We need the link between the two forks of a prosthetic finger. Datum: knuckle axis at the origin, second axis at y = 34.9 mm, +x palm.

At each axis a fixed 3.97 mm pin crosses a fork slot 6.2 wide, with a recess round the pin 7.7 wide and 5.7 in radius. The cheeks reach 8.8 from the axis. On the back, each fork has a space 10.6 wide, ending in a wall level with the axis when open. The joints close 90° at the knuckle and 80° at the other.

Two springs, 3.5 outside, hook on 0-80 screws here at (−6, 11.1) and (−6, 23.8), and run behind the pins into the forks. They must not kink. A 1.1 cord, pulled at up to 160 N, passes palmward of both pins.

A push on the open fingertip puts 2.6 N m on the knuckle. Sweat and washing; 300 a year.

Both ends need a bearing, a stop and a spring path in the same few millimetres. Sintered PA12 gives all three in one piece, and only the bores are reamed and the screw cores drilled.

Each hub is 7.2 mm wide on a 5.7 mm tongue, for a longer bearing. Its 4.0 mm bore leaves 0.03 of play on the pin. Hollow shoulders of 9 mm radius clear the cheeks.

The back runs on over each hub as a hood 10 mm wide, ending level with the axis. There it meets the fork's wall: 2.6 N m at 7.3 mm is about 350 N, or 14 MPa on some 25 mm².

The spring channels curve round the hubs, so a closing spring lies on a round bed, its centre line bent to a radius of 6.3 mm. A slit 1.5 mm high holds each loop flat under its screw.

The cord runs through a tunnel 2.4 mm wide, over two crests of 3.5 mm radius that keep it off the sharper lips.

The part in CadQuery (millimetres):

```python
"""Middle."""

import math
import cadquery as cq

WIDTH = 15.4
LINK = 34.9
SIDE = WIDTH / 2
SLOT_W = 6.2
SIDE_PLAY = 0.5  # of tongue and hub in their fork, both sides together; these faces run as sintered
RIM_GAP = 0.3  # round a hub and beside a hood
TONGUE_W = SLOT_W - SIDE_PLAY
HUB_R, HUB_W = 5.4, 7.2  # wider than its tongue, for a long bore; it slides into a recess in each cheek
TONGUE_BACK, TONGUE_ROOT = -8, cq.Vector(3.1, 11)
HOOD_W = 10
HOOD_TAPER = 30
LEAD_IN = 0.3
HUB_BORE = 4
TOP_LAYER = 0.15  # each flat side stands out of the rounding as a fine step
MIDDLE_HALF = [
    (-9.6, LINK / 2, -5.7, LINK / 2, 4),  # back
    (-9.5, 12.0, -5.7, 12.0, 4),
    (-9.2, 6.0, -5.5, 6.0, 4.5),
    (-8.9, 0.0, -5.0, 0.5, 5.5),  # end of the hood
    (-8.0, -4.5, -4.6, -2.5, 5.5),  # cut away for the fork
    (-4.0, -6.0, -3.8, -3.5, 4),
    (-1.0, -3.0, -2.8, -1.5, 3),
    (-1.0, 5.5, -2.2, 6.8, 2),
    (1.5, 8.5, 0.5, 9.9, 1.8),
    (4.6, 9.0, 2.9, 10.4, 2.5),
    (6.8, 10.7, 3.3, 11.2, 4.5),  # palm block
    (7.8, 13.6, 3.4, 13.8, 5.5),
    (7.9, LINK / 2, 3.4, LINK / 2, 5.5),
]
HOLLOW_R, HORN_Y = 9, 4.3  # the shoulders that face the cheeks, and where their horns end
PAD_X, PAD_LENGTH, PAD_W, PAD_SIDE_R, PAD_EDGE_R = 8.5, 8, 11.4, 4.6, 1.2
ANCHOR_SCREW = dict(d=1.52, pitch=0.318, pilot=1.2, core=1.3, clear=1.8, head=2.9, length=12.7)  # 0-80 UNF x 1/2
HEAD_ROOM = 0.5
HEAD_ANGLE = 82
REAR_ANCHOR = cq.Vector(-6, 11.1, SIDE - 0.7)
FRONT_ANCHOR = cq.Vector(REAR_ANCHOR.x, LINK - REAR_ANCHOR.y, REAR_ANCHOR.z)
SPRING_OD = 3.5
KNUCKLE_BED, BED_R, BED_ANGLE = cq.Vector(1.1, 1.3), 6.3, 112
TIP_BED = cq.Vector(KNUCKLE_BED.x, LINK - KNUCKLE_BED.y)
CHANNEL_PLAY, CHANNEL_RUN_OUT = 0.2, 4
CHANNEL_W = SPRING_OD + 2 * CHANNEL_PLAY
SLIT_H = 1.5  # holds a loop flat under its screw
RAMP = (0.7, 1.5)  # from the screw to the two ends of the ramp that leads the loop into the slit
TUNNEL_W, TUNNEL_FLOOR_X = 2.4, 3.5  # through the palm block; each mouth is a slot
BRIDGE = [(7.3, 11.3), (6, 12.8), (5.3, 22.4), (6.8, 24.2)]
LIP_R, CREST_R = 0.6, 3.5  # the cord slides on the crests and never reaches the lips


def polar(radius, angle):
    return cq.Vector(radius * math.cos(math.radians(angle)), radius * math.sin(math.radians(angle)))


def plan(point):
    return cq.Vector(point.x, point.y)


def heading(way):
    return math.degrees(math.atan2(way.y, way.x))


def tangent(anchor, centre, radius, hand):
    """Where a line from the anchor touches a circle: hand 1 on its way anticlockwise round it, -1 clockwise."""
    reach = plan(anchor - centre)
    return centre + polar(radius, heading(reach) + hand * math.degrees(math.acos(radius / reach.Length)))


def cushion(rows, width):
    """A smooth body with two flat sides, lofted from side to side through its outline."""
    steps = [0.0]
    for a, b in zip(rows, rows[1:] + rows[:1]):
        steps.append(steps[-1] + math.dist(a[:2], b[:2]))
    levels = [math.sin(math.radians(angle)) for angle in range(-84, 85, 7)]  # closer together toward the sides
    sections = []
    for level in levels:
        points = []
        for x, y, side_x, side_y, depth in rows:
            here, last = (math.sqrt(1 - abs(at) ** (width / depth)) for at in (level, levels[-1]))
            swell = (here - last) / (1 - last)
            points.append(cq.Vector(side_x + (x - side_x) * swell, side_y + (y - side_y) * swell, level / levels[-1] * width / 2))
        sections.append(cq.Wire.assembleEdges([cq.Edge.makeSpline(points, periodic=True, parameters=steps)]))
    return cq.Solid.makeLoft(sections)


def stepped(skin):
    """The skin with its fine step round each flat side."""
    body = cq.Workplane(obj=skin).intersect(cq.Workplane("XY").box(4 * LINK, 4 * LINK, 2 * (SIDE - TOP_LAYER)))
    for side, rise in ((">Z", TOP_LAYER), ("<Z", -TOP_LAYER)):
        layer = cq.Solid.extrudeLinear(body.faces(side).val(), cq.Vector(0, 0, rise))
        body = body.union(cq.Workplane(obj=layer))
    return body


def cone_depth(large, small):
    return (large - small) / 2 / math.tan(math.radians(HEAD_ANGLE / 2))


def screw_hole(screw, at):
    """Countersunk and clear on the near side, a pilot on the far side."""
    mouth, pilot, clear = screw["head"] + HEAD_ROOM, screw["pilot"] / 2, screw["clear"] / 2
    seat = at.z - cone_depth(screw["head"], screw["clear"])
    return (
        cq.Workplane("XZ")
        .polyline([(0, -WIDTH), (pilot, -WIDTH), (pilot, 0), (clear, 0), (clear, seat),
                   (mouth / 2, seat + cone_depth(mouth, screw["clear"])), (mouth / 2, WIDTH), (0, WIDTH)])
        .close()
        .revolve(360, (0, 0, 0), (0, 1, 0))
        .translate(plan(at))
    )


def spring_channel(anchor, centre, radius, angle):
    """From an anchor screw and on round a centre: a slit for the loop, a ramp that turns it flat and stops the coil, then room for the coil."""
    hand = math.copysign(1, angle)
    way, (near, far) = tangent(anchor, centre, radius, hand) - plan(anchor), RAMP
    turn = math.radians(abs(angle))
    path = (
        cq.Workplane("XY")
        .lineTo(way.Length, 0)
        .tangentArcPoint((radius * math.sin(turn), hand * radius * (1 - math.cos(turn))))
        .polarLine(CHANNEL_RUN_OUT, angle)
        .wire()
    )
    section = cq.Sketch().rect(CHANNEL_W, CHANNEL_W).vertices().fillet(SPRING_OD / 2).reset()
    ramp = (
        cq.Workplane("XZ")
        .polyline([(0, SLIT_H / 2), (near, SLIT_H / 2), (far, CHANNEL_W / 2), (0, CHANNEL_W)])
        .close()
        .extrude(SPRING_OD, both=True)
        .mirror("XY", union=True)
    )
    return (
        cq.Workplane("YZ")
        .placeSketch(section)
        .sweep(path)
        .cut(ramp)
        .union(cq.Workplane("XY").cylinder(SLIT_H, CHANNEL_W / 2))
        .rotate((0, 0, 0), (0, 0, 1), heading(way))
        .translate(plan(anchor))
    )


far_half = [(x, LINK - y, side_x, LINK - side_y, depth) for x, y, side_x, side_y, depth in MIDDLE_HALF[-2:0:-1]]
waist, heel = (0, LINK / 2, 0), cq.Vector(-HUB_R - RIM_GAP, 0)
middle = stepped(cushion(MIDDLE_HALF + far_half, WIDTH))

# A hollow shoulder at each end; the back runs on through it as the hood, up to the stop
hood = (
    cq.Workplane("XY")
    .polyline([cq.Vector(-WIDTH, 0), heel, heel + polar(WIDTH, 90 + HOOD_TAPER)])
    .close()
    .extrude(HOOD_W / 2, both=True)
)
shoulders = (
    cq.Workplane("XY")
    .cylinder(2 * WIDTH, HOLLOW_R)
    .union(cq.Workplane("XY").box(2 * WIDTH, 2 * HORN_Y, 2 * WIDTH))
    .cut(hood)
    .union(cq.Workplane("XY", origin=(0, -WIDTH / 2, 0)).box(2 * WIDTH, WIDTH, 2 * WIDTH))
    .mirror("XZ", waist, union=True)
)
middle = middle.cut(shoulders)

# Raised pad on the palm side
pad = (
    cq.Workplane("XY", origin=(PAD_X - PAD_W / 2, LINK / 2, 0))
    .box(PAD_W, PAD_LENGTH, PAD_W)
    .edges("|Y")
    .fillet(PAD_SIDE_R)
    .faces("|Y")
    .edges()
    .fillet(PAD_EDGE_R)
)
middle = middle.union(pad)

# Cord tunnel under a rounded bridge
bridge = cq.Sketch().polygon([(WIDTH, LINK / 2), *BRIDGE[::-1], (WIDTH, LINK / 2)])
for corner, radius in zip(BRIDGE, (LIP_R, CREST_R, CREST_R, LIP_R)):
    bridge = bridge.vertices(cq.selectors.NearestToPointSelector((*corner, 0))).fillet(radius).reset()
tunnel = (
    cq.Workplane("XY", origin=(TUNNEL_FLOOR_X, 0, 0))
    .box(SIDE, LINK, TUNNEL_W, centered=(False, False, True))
    .cut(cq.Workplane("XY").placeSketch(bridge).extrude(TUNNEL_W, both=True))
)
middle = middle.cut(tunnel)

# A hub at each end, on its tongue and bored for the pin
hub = (
    cq.Workplane("XY", origin=(0, 0, -HUB_W / 2))
    .moveTo(-HUB_R, 0)
    .threePointArc((0, -HUB_R), (0, HUB_R))
    .lineTo(TONGUE_BACK, HUB_R)
    .lineTo(TONGUE_BACK, 0)
    .close()
    .extrude(HUB_W)
    .edges("%CIRCLE")
    .chamfer(LEAD_IN)
)
flank = tangent(TONGUE_ROOT, cq.Vector(), HUB_R, -1)
tongue = (
    cq.Workplane("XY", origin=(0, 0, -TONGUE_W / 2))
    .moveTo(-HUB_R, 0)
    .threePointArc((0, -HUB_R), (flank.x, flank.y))
    .lineTo(TONGUE_ROOT.x, TONGUE_ROOT.y)
    .lineTo(TONGUE_BACK, TONGUE_ROOT.y)
    .lineTo(TONGUE_BACK, 0)
    .close()
    .extrude(TONGUE_W)
    .union(hub)
    .faces(">Z")
    .workplane(origin=(0, 0, 0))
    .cskHole(HUB_BORE, HUB_BORE + 2 * LEAD_IN, 90)
    .mirror("XZ", waist, union=True)
)
middle = middle.union(tongue)

# Spring channels, which run on round the hubs as the beds
for at, bed, angle in ((REAR_ANCHOR, KNUCKLE_BED, BED_ANGLE), (FRONT_ANCHOR, TIP_BED, -BED_ANGLE)):
    middle = middle.cut(spring_channel(at, bed, BED_R + CHANNEL_PLAY, angle))

# The slit runs through, so that a hook from the knuckle's end draws the tip spring's loop under its screw
slit = (
    cq.Workplane("XY", origin=(REAR_ANCHOR.x, LINK / 2, 0))
    .slot2D(FRONT_ANCHOR.y - REAR_ANCHOR.y + CHANNEL_W, CHANNEL_W, 90)
    .extrude(SLIT_H / 2, both=True)
)
middle = middle.cut(slit)

for at in (REAR_ANCHOR, FRONT_ANCHOR):
    middle = middle.cut(screw_hole(ANCHOR_SCREW, at))

result = middle
```
